Between the torso and head of a serving robot, a gap shows the neck tube and four screws; this part hides them. Heights start at the torso's top, a nearly round crown about 140 mm across. The neck is a 42 mm tube that stands on the frame inside and carries a 92 mm flange, whose underside stays 22 mm up. Four M5 screws run down from the flange into the frame: two 15 mm ahead of the neck's axis and 30 mm to each side, two 22 mm behind it and 24 mm to each side. The part carries no weight, must not turn or rattle, and gets wiped clean. One goes into each of 25 robots a year.

A cone fits the job: it stands on the crown with a 138 mm foot and narrows to just beyond the flange. For 25 pieces I print it in PA12 powder and paint it like a body cover; the posts inside then cost nothing extra.

It is 21 mm high, 1 mm less than the gap. The neck's screws therefore clamp the neck onto the frame and not the collar, which is only trapped under the flange. Sintered PA12 varies by about 0.3 mm and paint adds about 0.1 mm, so with only 0.2 mm to spare a collar could come out 22.2 mm high and hold the neck 0.2 mm off the frame. Drawn at 21 mm, it comes out 20.8 to 21.4 mm high. Soft foam tape 2 mm thick goes on its top, between the screw holes, and is squeezed into the 0.6 to 1.2 mm left under the flange.

The top is closed to a 42.6 mm bore round the tube. Four 12 mm posts with 6 mm holes surround the screws, so the collar can turn only by the 0.5 mm of play in these holes. Whether the foam above it keeps it from rattling is to be tested. The inside is hollow, with a rim 4 mm wide at the foot. The upper outside edge is rounded by 6 mm for wiping.

The model, in build123d, without the foam tape:

```python
"""Collar. Heights count from the robot's floor, and the torso's top is at 1124. The neck's axis is at x = y = 0, and the front is at -y."""

from build123d import *

TORSO = [(830, 92, -60, 72, 3.6, 4.5, 0), (846, 101, -67, 82, 3.3, 4.5, 0), (880, 109, -72, 87, 3.1, 4.5, 0), (912, 114, -74, 90, 3.1, 4.5, 2),
         (945, 120, -77, 92, 3.2, 4.5, 16), (978, 124, -80, 93, 3.3, 4.5, 24), (1020, 129, -80, 95, 3.5, 4.5, 16), (1060, 134, -77, 95, 3.6, 4.5, 5),
         (1090, 133, -71, 91, 3.4, 4, 0), (1110, 118, -65, 85, 2.8, 3, 0), (1120, 93, -62, 82, 2.3, 2.4, 0), (1124, 71, -60, 80, 2, 2, 0)]
NECK_Z = 1146
NECK_TUBE = 42
COLLAR_R = (69, 54)  # below, above
NECK_SCREWS = [(-30, -15), (30, -15), (-24, 22), (24, 22)]
CLEAR = {3: 3.4, 4: 4.5, 5: 5.5, 6: 6.6, 8: 9}
STAND, HANG = (Align.CENTER, Align.CENTER, Align.MIN), (Align.CENTER, Align.CENTER, Align.MAX)
CUT = Mode.SUBTRACT


def pegs(places, d, height, mode=Mode.ADD):
    with Locations(*places):
        Cylinder(d / 2, height, align=STAND, mode=mode)


def holes(places, d, depth):
    """Holes that start at the places and run against their z."""
    with Locations(*places):
        Cylinder(d / 2, depth, align=HANG, mode=CUT)


def outline(points, plane=Plane.XY, radius=0):
    with BuildSketch(plane) as sketch:
        Polygon(*points, align=None)
        if radius:
            fillet(sketch.vertices(), radius)
    return sketch.sketch


def spin(outside, inside=None, grooves=(), axis=Axis.Z):
    """Revolves an outline of diameters about the axis, and sinks the grooves (diameter, from, to) into its outside."""
    inside = inside or [(0, outside[0][1]), (0, outside[-1][1])]
    half = [(d / 2, z) if axis == Axis.Z else (z, d / 2) for d, z in [*outside, *inside[::-1]]]
    revolve(outline(half, Plane.XZ), axis)
    for d, z0, z1 in grooves:
        revolve(outline([(d / 2, z0), (d, z0), (d, z1), (d / 2, z1)], Plane.XZ), axis, mode=CUT)


low, high = TORSO[-1][0], NECK_Z - 1  # soft foam tape fills the gap under the flange
with BuildPart() as collar:
    spin([(2 * COLLAR_R[0], low), (2 * COLLAR_R[0] - 10, low + 7), (2 * COLLAR_R[1] + 4, high - 2), (2 * COLLAR_R[1] - 4, high)],
         [(2 * COLLAR_R[0] - 8, low), (2 * COLLAR_R[1] - 6, high - 3), (NECK_TUBE + 0.6, high - 3), (NECK_TUBE + 0.6, high)])
    fillet([e for e in collar.edges().filter_by(GeomType.CIRCLE) if abs(e.radius - COLLAR_R[1] - 2) < 0.01], 6)
    pegs([Pos(*p, low) for p in NECK_SCREWS], 12, high - low - 1)
    holes([Pos(*p, high) for p in NECK_SCREWS], CLEAR[5] + 0.5, high - low)

result = collar.part
```
